Floor of an e-bike battery pack, dropped on a frame rail and slid 14 mm home. In mm from centre plane, nose and tube (x/y/z), the 44×10 rail starts at y 33, with 12×4 side tabs (underside z 7) from y 84, 146, 208 and 270 and a 52×28 housing aft of y 320; the 95×367 cover meets it at z 16, rising to 47 at y 37–55 and 40.5 aft of y 308, with a 1.5 groove and screws at ±19/11.5/35, ±19/356/59 and flanks (y 110, 185 and 258, z 24.5). It seats the cell-block feet (±30/69.5/25, ±30/322/45), a 16 mm lock (38/46/31) with an upright 8 mm bolt (0/46), a 15 mm switch (−38/39.5/28), an 8 mm charge socket (−38/56.5/21.5), a gauge (36/336/29) and an output socket (0/320/18), and takes 500 N on the bolt at z 4.5, 370 N per front tab, spray and cell gas; 20,000 yearly.

So many neighbours meet here that the tray is injection moulded, in flame-retardant PC-ABS, with their seats formed in one piece.

A channel underneath takes the rail. Eight lips, 12 mm long and 3 mm thick, lie under the tabs, and clear them by 2 mm when the pack is 14 mm forward. At 370 N a front lip sees 370 × 2.5 / 18 = 51 MPa, which leaves little margin and is to be tested. Side slides form the lips, and the openings they leave drain the channel.

The bolt runs in a guide on the floor. The pull acts below it, so the guide's lower edge takes 500 × 16.6 / 10.8 = 770 N.

A 1.1 mm tongue enters the cover's groove. Four posts and six lugs take the cover's screws, and are hollow from below to avoid thick lumps.

For cell gas the floor has a 20 mm hole with 2 mm cross bars, and a sunk seat outside for a burst membrane.

The model, in build123d:

```python
"""Tray."""

import math
from functools import cache
from build123d import *

DRAFT = 1
FINE_DRAFT = 0.6
PILOT = 2.3
CLEAR = 3.2
HEAD_ROOM = 6.8
POST = 10.2
LENGTH = 367
WIDTH, TOP, BOTTOM, WALL = 95, 123.5, 4, 3
KEEL_R = 4
KEEL_SLOPE = 27
PLAN = [(0, -0.5, 250), (35, 2, 15), (WIDTH / 2, 50, 150), (WIDTH / 2, LENGTH, 14)]
SEAM_Z, EAR_Z = 16, 47
TAIL_SEAM_Z = 40.5
TAIL_CUT = [(328, 0), (333, 15, 5), (LENGTH + 20, 15), (LENGTH + 20, 0)]  # passes over the rail's end housing after 13 of lift
SEAM = [(15, SEAM_Z, 10), (37, EAR_Z, 12), (55, EAR_Z, 12), (74, SEAM_Z, 8), (284, SEAM_Z, 8), (308, TAIL_SEAM_Z, 8)]
CHEEK_X, SKIRT_Y = 38.5, 69
LIP_W = 1
GROOVE_W = 1.5
TONGUE_PLAY = 0.2
TONGUE_H = 2
POSTS = [(s * 19, y, z) for y, z in ((11.5, 35), (356, 59)) for s in (1, -1)]  # x, y, top
LUG_YS, LUG_X, LUG_W, LUG_TOP, SIDE_SCREW_Z, SIDE_SCREW_X = (110, 185, 258), 37.3, 6.5, 29.5, 24.5, 46.9
SIDE_SCREW_D = 2.5
SIDE_SCREW_L = 8
POST_RING = (3, 1.2)
POST_RING_ROOM = 0.9
GASKET_ROOM = 0.8
BOOT_D = 19
VENT_Y, VENT_HOLE, VENT_BAR, VENT_D, VENT_SUNK = 68, 20, 2, 28, 0.6
CELL_L = 70.5
SERIES, PARALLEL, PITCH = 10, 4, 23
ROW = PITCH * math.sin(math.radians(60))
BLOCK_Y, BLOCK_Z = 86.5, 29  # the first cell's axis
HOLDER_R = 12.3
HOLDER_T = 10
CELLS = [(PITCH * (c + r % 2 / 2), ROW * r) for c in range(SERIES) for r in range(PARALLEL)]
WEBS = CELLS[:PARALLEL] + CELLS[: -PARALLEL - 1 : -1]
TIES = [(PITCH / 2 - 15.6, ROW), (4.5 * PITCH, -10.5), (9 * PITCH + 15.6, 2 * ROW)]
TIE_D = 9.2
FOOT = (10, 8)
FOOT_OUT = 17
FOOT_PILOT = 2.8
FOOT_BOSS = 7.4
FOOT_X = (CELL_L - HOLDER_T) / 2
FEET = [(-FOOT_OUT, 0), ((SERIES - 0.5) * PITCH + FOOT_OUT, ROW)]
FOOT_SEATS = [(s * FOOT_X, BLOCK_Y + u, BLOCK_Z + v - FOOT[1] / 2) for u, v in FEET for s in (1, -1)]
PCB_T = 1.6
SEAT_X = 37.8
LOCK_Y = 46
LOCK_Z = 31
LOCK_D = 16
LOCK_FLATS = 13.5
LOCK_HEAD = 19
THROW = 3
BOLT_D = 8
BOLT_TIP = 1.5
BOLT_HEAD = 12
COLLAR = 2.5
GROOVE = 5.2
GUIDE_H = 9
GROOVE_AT = LOCK_Z - THROW - BOLT_TIP - GROOVE / 2
BOLT_L = GROOVE_AT + GROOVE + COLLAR
LOCK_PANEL = 3.2
SLEEVE_T = 1.8
SLEEVE_X = 2.5
SWITCH_AT = (39.5, 28)
SWITCH_HOLE = 15
JACK_AT = (56.5, 21.5)
JACK_D = 8
JACK_PANEL = 2.5
CAP_D = 13
TETHER = 17
TETHER_LEAN = 20
STRAP_W = 5
STUD_D = 3
STRAP_WAY = Vector(0, 0, 1).rotate(Axis.X, TETHER_LEAN)
STUD_AT = (JACK_AT[0] + TETHER * STRAP_WAY.Y, JACK_AT[1] + TETHER * STRAP_WAY.Z)
GAUGE, GAUGE_X, GAUGE_Y, GAUGE_Z, GAUGE_RIBS, NOTCH = (43, 22), 36, 336, 29.3, 36, 3
LEDS = [-2.5, 2.5, 7.5, 12.5]
LED_HOLE = 3.2
BUTTON_AT = -11
BUTTON_D = 4.4
WINDOW = (40, 17)
WINDOW_X = 46.6
DISH = (9, 0.5)
RAIL_Y = 33
RAIL_W = 44
RAIL_H = 10
PLAY = 0.3
TAB_YS, TAB_L, TAB_OUT, TAB_Z, SIDE_PLAY = (84, 146, 208, 270), 12, 4, 7, 0.15
SLIDE = 14
HOUSING_W = RAIL_W + 2 * TAB_OUT
DECK = RAIL_H + PLAY + WALL  # the tray's floor over the rail
BOX_Y, BOX_H, POLE_X, POLE_Z, LEAD_D = 320, 28.8, 8, 18, 4
SOCKET_SCREW_X = 17.3
ABOVE, BELOW = (Align.CENTER, Align.CENTER, Align.MIN), (Align.CENTER, Align.CENTER, Align.MAX)
RIGHT = (0, 90, 0)
LEFT = (0, -90, 0)
AFT = (-90, 0, 0)
OUTSIDE = WIDTH / 2 + 2
SIDE_SCREWS = [Location((s * SIDE_SCREW_X, y, SIDE_SCREW_Z), (0, s * 90, 0)) for s in (1, -1) for y in LUG_YS]


def level(z):
    return Plane.XY.offset(z)


def outline(corners, inset=0):
    """A polygon, rounded at the corners that have a radius."""
    turn = sum(a[0] * b[1] - a[1] * b[0] for a, b in zip(corners, corners[1:] + corners[:1]))
    with BuildSketch() as shape:
        Polygon(*[c[:2] for c in corners[:: 1 if turn > 0 else -1]], align=None)
        for u, v, radius in (c for c in corners if len(c) == 3):
            fillet(shape.vertices().sort_by_distance((u, v, 0))[0], radius)
        if inset:
            offset(amount=-inset, kind=Kind.INTERSECTION)
    return shape.sketch


def both_sides(half):
    return half + [(-u, *rest) for u, *rest in half[::-1] if u]


def across(corners, inset=0):
    """A side view, extruded through the whole width."""
    with BuildPart() as prism:
        with BuildSketch(Plane.YZ):
            add(outline(corners, inset))
        extrude(amount=WIDTH, both=True)
    return prism.part


@cache
def under_seam(rise=0):
    return across([(-60, -60), (-60, SEAM_Z), *SEAM, (LENGTH + 60, TAIL_SEAM_Z), (LENGTH + 60, -60)], -rise)


@cache
def flanks(inset, high=TOP, lean=DRAFT):
    with BuildPart() as body:
        with BuildSketch(level(SEAM_Z)):
            add(outline(both_sides(PLAN), inset))
        extrude(amount=high)
        draft(body.faces().sort_by(Axis.Z)[1:-1], level(SEAM_Z), lean)
    return body.part


def seam_ring(outer, inner, low, high):
    """A ring that follows the seam, between two insets and two heights over it."""
    with BuildPart() as ring:
        add(flanks(outer))
        add(flanks(inner), mode=Mode.SUBTRACT)
        add(under_seam(high), mode=Mode.INTERSECT)
        add(under_seam(low), mode=Mode.SUBTRACT)
    return ring.part


def drains(inset=0):
    """The side openings over the tray's lips, which also let mud out of the channel."""
    with BuildPart() as openings:  # slides form the lips through them, in place of lifters
        with BuildSketch(Plane.YZ.offset(RAIL_W / 2)):
            with Locations(*[(y + TAB_L / 2, TAB_Z - inset) for y in TAB_YS]):
                Rectangle(TAB_L + 1 + 2 * inset, RAIL_H + PLAY - TAB_Z + 2 * inset, align=(Align.CENTER, Align.MIN))
        extrude(amount=OUTSIDE - RAIL_W / 2, taper=-FINE_DRAFT)
        mirror(about=Plane.YZ)
    return openings.part


@cache
def tray_body(inset):
    """The tray as a solid; with an inset, the room in it."""
    channel = HOUSING_W + 1.2 + 2 * inset
    with BuildPart() as cheeks:
        with BuildSketch():
            with Locations((CHEEK_X - inset, SKIRT_Y + inset)):
                Rectangle(20, 80, align=(Align.MIN, Align.MAX))
        extrude(amount=EAR_Z + 5, taper=FINE_DRAFT)
        if not inset:
            add(under_seam(-WALL), mode=Mode.INTERSECT)
        mirror(about=Plane.YZ)
    with BuildPart() as body:
        add(flanks(1.2 * inset, BOTTOM + inset - SEAM_Z, -KEEL_SLOPE))
        fillet(body.edges().group_by(Axis.Z)[0], KEEL_R - inset)
        add(flanks(1.2 * inset, EAR_Z + 1 - SEAM_Z, -FINE_DRAFT) if inset else flanks(0) & under_seam())
        add([cheeks.part, across(TAIL_CUT, -inset)], mode=Mode.SUBTRACT)
        for y, high in ((RAIL_Y - 1.5, RAIL_H + PLAY), (BOX_Y - 0.2, BOX_H)):  # rail channel and connector box
            with BuildSketch():
                with Locations((0, y - inset)):
                    RectangleRounded(channel, LENGTH, 1.5 + inset, align=(Align.CENTER, Align.MIN))
            extrude(amount=high + inset, taper=FINE_DRAFT, mode=Mode.SUBTRACT)
        if inset:
            add(drains(0.8 * inset), mode=Mode.SUBTRACT)
    return body.part


def tray_bores():
    """The screw wells and the hollows of the side lugs and tall bosses, open from below."""
    with BuildPart() as bores:
        for x, y, z in POSTS:
            with Locations((x, y, z - WALL)):
                Cone(HEAD_ROOM / 2 + 0.1, HEAD_ROOM / 2 - 0.25, 30, align=BELOW)
        with Locations(*[(s * (LUG_X + LUG_W / 2), y, SIDE_SCREW_Z - 3.5) for s in (1, -1) for y in LUG_YS]):
            Cone(1.7, 1.5, 18, align=BELOW)
        with Locations(*[(x, y, z - 19) for x, y, z in FOOT_SEATS[2:]]):
            Cone(2.2, 1.9, 25, align=BELOW)
    return bores.part


def side_ports():
    """Seats and holes for lock, switch, charge socket, gauge and side screws."""
    gauge_face = Plane.YZ.offset(WINDOW_X).shift_origin((WINDOW_X, GAUGE_Y, GAUGE_Z))
    bed = SEAT_X - GASKET_ROOM
    with BuildPart() as ports:
        with BuildSketch(Plane.YZ.offset(SEAT_X)), Locations((LOCK_Y, LOCK_Z)):
            Circle(LOCK_D / 2 + 0.1)
            Rectangle(LOCK_HEAD, LOCK_FLATS + 0.2, mode=Mode.INTERSECT)
        extrude(amount=-LOCK_PANEL - 0.5)
        with Locations(Location((bed, LOCK_Y, LOCK_Z), RIGHT)):
            Cylinder(LOCK_HEAD / 2 + 0.3, OUTSIDE - bed, align=ABOVE)
        for x, spot, hole, seat in ((bed, SWITCH_AT, SWITCH_HOLE, BOOT_D), (bed, JACK_AT, JACK_D + 0.2, CAP_D),
                                    (SEAT_X, STUD_AT, STUD_D, STRAP_W)):
            with Locations(Location((-x, *spot), LEFT)):
                Cylinder(seat / 2 + 0.3, OUTSIDE - x, align=ABOVE)
                Cylinder(hole / 2, WALL, align=BELOW)
        with BuildSketch(gauge_face):
            RectangleRounded(WINDOW[0] + 0.6, WINDOW[1] + 0.6, 2.3)
        extrude(amount=OUTSIDE - WINDOW_X)
        with BuildSketch(gauge_face):
            with Locations(*[(u, 0) for u in LEDS]):
                Circle(LED_HOLE / 2)
            with Locations((BUTTON_AT, 0)):
                Circle(BUTTON_D / 2 + 0.2)
        extrude(amount=-WALL - 0.5)
        with Locations(gauge_face), Locations((BUTTON_AT, 0)):
            Cylinder(DISH[0] / 2, DISH[1], align=BELOW)
        with Locations(*SIDE_SCREWS):
            Cylinder(0.4 * SIDE_SCREW_D, 2 * SIDE_SCREW_L + 1.4)
    return ports.part


def box_ports():
    """Holes that squeeze the main leads' silicone jackets, and blind ones for the socket block's screws."""
    with BuildPart() as ports:
        for x, d, deep in ((POLE_X, LEAD_D - 0.3, WALL + 1), (SOCKET_SCREW_X, PILOT, 7.1)):
            with Locations(*[Location((s * x, BOX_Y, POLE_Z), AFT) for s in (1, -1)]):
                Cylinder(d / 2, 2 * deep)
                Cone(d / 2, d / 2 + 1, 2)  # lead-in
    return ports.part


def head_guide():
    """A sleeve round the bolt's head, open toward the lock."""
    high = BOLT_TIP + 2 * THROW + BOLT_L - DECK
    with BuildPart() as sleeve:
        Cone(BOLT_HEAD / 2 + SLEEVE_T + 0.3, BOLT_HEAD / 2 + SLEEVE_T, high, align=ABOVE)
        Cone(BOLT_HEAD / 2, BOLT_HEAD / 2 + 0.25, high, align=ABOVE, mode=Mode.SUBTRACT)
        split(bisect_by=Plane((SLEEVE_X, 0, 0), z_dir=Vector(-1, 0, 0).rotate(Axis.Y, -FINE_DRAFT)))
    return sleeve.part


@cache
def holder_outline():
    with BuildSketch() as shape:
        add(outline(WEBS))
        with Locations(*CELLS):
            Circle(HOLDER_R)
        with Locations(*TIES):
            Circle(TIE_D / 2)
    return shape.sketch


with BuildPart() as inside:
    with BuildSketch(level(BOTTOM + 1)):  # cradle for the cell holders
        with Locations(*[(s * (CELL_L / 2 - 2), BLOCK_Y + 4.5 * PITCH) for s in (1, -1)]):
            Rectangle(2, SERIES * PITCH)
    extrude(amount=16, taper=FINE_DRAFT)
    with BuildSketch(Plane.YZ):
        with Locations((BLOCK_Y, BLOCK_Z)):
            add(holder_outline())
            with Locations(TIES[1]):
                Rectangle(PITCH, TIE_D + 1)
    extrude(amount=WIDTH / 2, both=True, mode=Mode.SUBTRACT)
    with BuildSketch(level(BOTTOM + 1)):  # slotted ribs for the gauge board
        with Locations((GAUGE_X + 1, GAUGE_Y)), GridLocations(0, GAUGE_RIBS, 1, 2):
            Rectangle(19, 2)
    extrude(amount=GAUGE_Z + 2, taper=FINE_DRAFT)
    with BuildSketch(level(GAUGE_Z - GAUGE[1] / 2 + NOTCH)):
        with Locations((GAUGE_X, GAUGE_Y)):
            Rectangle(PCB_T + 0.15, GAUGE[0], align=(Align.MIN, Align.CENTER))
    extrude(amount=20, taper=-FINE_DRAFT, mode=Mode.SUBTRACT)
    with BuildSketch(level(DECK - 1)):  # bosses for the socket block
        with Locations((0, BOX_Y - 4.5)), GridLocations(2 * SOCKET_SCREW_X, 0, 2, 1):
            Rectangle(6, 7)
    extrude(amount=POLE_Z + 4 - DECK, taper=FINE_DRAFT)
    for s, panel, (y, z), wide in ((-1, JACK_PANEL, JACK_AT, 15), (1, LOCK_PANEL, (LOCK_Y, LOCK_Z), 22)):  # flat seats for the nuts
        with BuildSketch(level(z + wide / 2)):
            with Locations((s * (SEAT_X - panel + 1.18), y)):
                Rectangle(2, wide)
        extrude(amount=BOTTOM - z - wide / 2, taper=-FINE_DRAFT)
    with Locations(*FOOT_SEATS):  # bosses for the cell block
        Cone(FOOT_BOSS / 2 + 0.42, FOOT_BOSS / 2, 40, align=BELOW)
    add(tray_body(WALL / 2), mode=Mode.INTERSECT)
with BuildPart() as sides:
    with BuildSketch(level(BOTTOM + 1)):  # lugs for the side screws
        with Locations(*[(LUG_X - 0.15, y) for y in LUG_YS]):
            Rectangle(LUG_W + 0.2, LUG_W, align=(Align.MIN, Align.CENTER))
    extrude(amount=LUG_TOP - BOTTOM - 1, taper=FINE_DRAFT)
    split(bisect_by=Plane((WIDTH / 2 - 1, 0, SEAM_Z), z_dir=Vector(-1, 0, 0).rotate(Axis.Y, KEEL_SLOPE)))
    split(bisect_by=Plane((LUG_X + 1.5, 0, LUG_TOP), z_dir=(2, 0, -1)))  # lead-in for the cell block
    with Locations(*[(RAIL_W / 2 + SIDE_PLAY, y, BOTTOM) for y in TAB_YS]):  # lips
        Box(TAB_OUT + 1, TAB_L, TAB_Z - BOTTOM, align=Align.MIN)
    with BuildSketch(level(RAIL_H + 1)):  # stop for the release slide
        with Locations((RAIL_W / 2 + PLAY, TAB_YS[0] + TAB_L + SLIDE)):
            Rectangle(TAB_OUT + 1, WALL, align=Align.MIN)
    extrude(amount=BOTTOM - RAIL_H - 1, taper=FINE_DRAFT)
    mirror(about=Plane.YZ)
with BuildPart() as tray:
    add(tray_body(0))
    add(tray_body(WALL), mode=Mode.SUBTRACT)
    add(seam_ring(LIP_W + TONGUE_PLAY, LIP_W + GROOVE_W - TONGUE_PLAY, 0, TONGUE_H))
    add(inside.part)
    add(sides.part)
    add(drains(), mode=Mode.SUBTRACT)
    with Locations(*POSTS):
        Cone(POST / 2 + 0.2, POST / 2 - 0.15, 28.5, align=BELOW)
        Cylinder(CLEAR / 2, WALL, align=BELOW, mode=Mode.SUBTRACT)
        Cylinder(POST_RING[0] / 2 + 1.25 * POST_RING[1], POST_RING_ROOM, align=BELOW, mode=Mode.SUBTRACT)
    add(tray_bores(), mode=Mode.SUBTRACT)
    with Locations(*FOOT_SEATS):
        Cone(FOOT_PILOT / 2 - 0.15, FOOT_PILOT / 2 + 0.05, 17, align=BELOW, mode=Mode.SUBTRACT)
    with Locations((0, LOCK_Y, DECK)):  # bolt guide
        Cone(BOLT_D / 2 + 2.5, BOLT_D / 2 + 2.3, GUIDE_H, align=ABOVE)
        add(head_guide())
        Cone(BOLT_D / 2 + 0.05, BOLT_D / 2 + 0.25, 20, mode=Mode.SUBTRACT)
        with Locations((0, 0, GUIDE_H)):  # lead-in for the O-ring
            Cone(BOLT_D / 2 + 0.1, BOLT_D / 2 + 0.7, 1.2, align=BELOW, mode=Mode.SUBTRACT)
    with BuildSketch(level(DECK)), Locations((0, VENT_Y)):  # vent, with a seat for its membrane on the outside
        Circle(VENT_HOLE / 2)
        for turn in (0, 90):
            Rectangle(VENT_HOLE + 1, VENT_BAR, rotation=turn, mode=Mode.SUBTRACT)
    extrude(amount=-WALL, mode=Mode.SUBTRACT)
    with Locations((0, VENT_Y, DECK - WALL)):
        Cylinder(VENT_D / 2 + 0.3, 2 * VENT_SUNK, mode=Mode.SUBTRACT)
    add([side_ports(), box_ports()], mode=Mode.SUBTRACT)

result = tray.part
```
